In a robot's lift, two of the three ball screws are driven by belt alone. On their lower ends a gap is left between the bearings and the lock nut, and this part fills it.

- Shaft: 15 mm across, turning at up to 180 rpm.
- Above: the inner ring of an angular contact pair, 21.4 mm outside. The outer ring starts at 29 mm. The seal that it holds fills the space between, 0.3 mm back from the rings' faces. Neither must be touched.
- Below: an M15 × 1 lock nut with a face 22 mm across.
- Length to fill: 22.5 mm.
- It turns inside a fixed bore of 28.5 mm.
- It passes on the nut's clamping force, about 5 kN, and must not tilt the bearings.
- 600 a year.

What counts here is two square faces, since any tilt goes straight into the bearings. The sleeve is turned from mild steel bar and faced to 22.5 mm in a second chucking; a sawn end would not be square enough.

The outside is 22 mm. That covers the bearing's inner ring and the nut's face, stays 3.5 mm clear of the outer ring and runs 3.2 mm clear of the bore around it. Its rim reaches 0.3 mm past the inner ring, under the seal, which clears it by the 0.3 mm that it lies back. The 15.1 mm bore slides over the shaft by hand.

With 0.3 mm edge breaks, about 166 mm² bears on the inner ring. 5 kN on that is 30 MPa, far below what mild steel stands. Zinc plating keeps rust away from the bearings.

The part in build123d (millimetres):

```python
"""Screw spacer."""

from build123d import *

BEARING_TOP = 55
BEARING_BORE = 15
BEARING_W = 11
GEAR_Z = 10.5
GEAR_H = BEARING_TOP - 2 * BEARING_W - GEAR_Z
SPACER_D = 22


def outline(corners):
    """A face through (u, v) or (u, v, radius)."""
    with BuildSketch() as face:
        with BuildLine():
            Polyline(*[c[:2] for c in corners], close=True)
        make_face()
        for u, v, *radius in corners:
            if radius:
                fillet(face.vertices().sort_by_distance((u, v, 0))[0], radius[0])
    flat = face.sketch.face()
    return flat if flat.normal_at().Z > 0 else -flat


def turned(profile):
    """The solid of a half section of (radius, z) about z."""
    with BuildPart() as part:
        with BuildSketch(Plane.XZ):
            add(outline(profile))
        revolve(axis=Axis.Z)
    return part.part


def sleeve(outer, inner, length, edge=0.5):
    """Half section of a bar or tube with broken edges."""
    r, b = outer / 2, inner / 2
    inside = [(b + edge, length), (b, length - edge), (b, edge), (b + edge, 0)] if inner else [(0, length), (0, 0)]
    return [(r - edge, 0), (r, edge), (r, length - edge), (r - edge, length), *inside]


SPACER_PROFILE = sleeve(SPACER_D, BEARING_BORE + 0.1, GEAR_H, 0.3)

with BuildPart() as spacer:
    add(turned(SPACER_PROFILE))

result = spacer.part
```
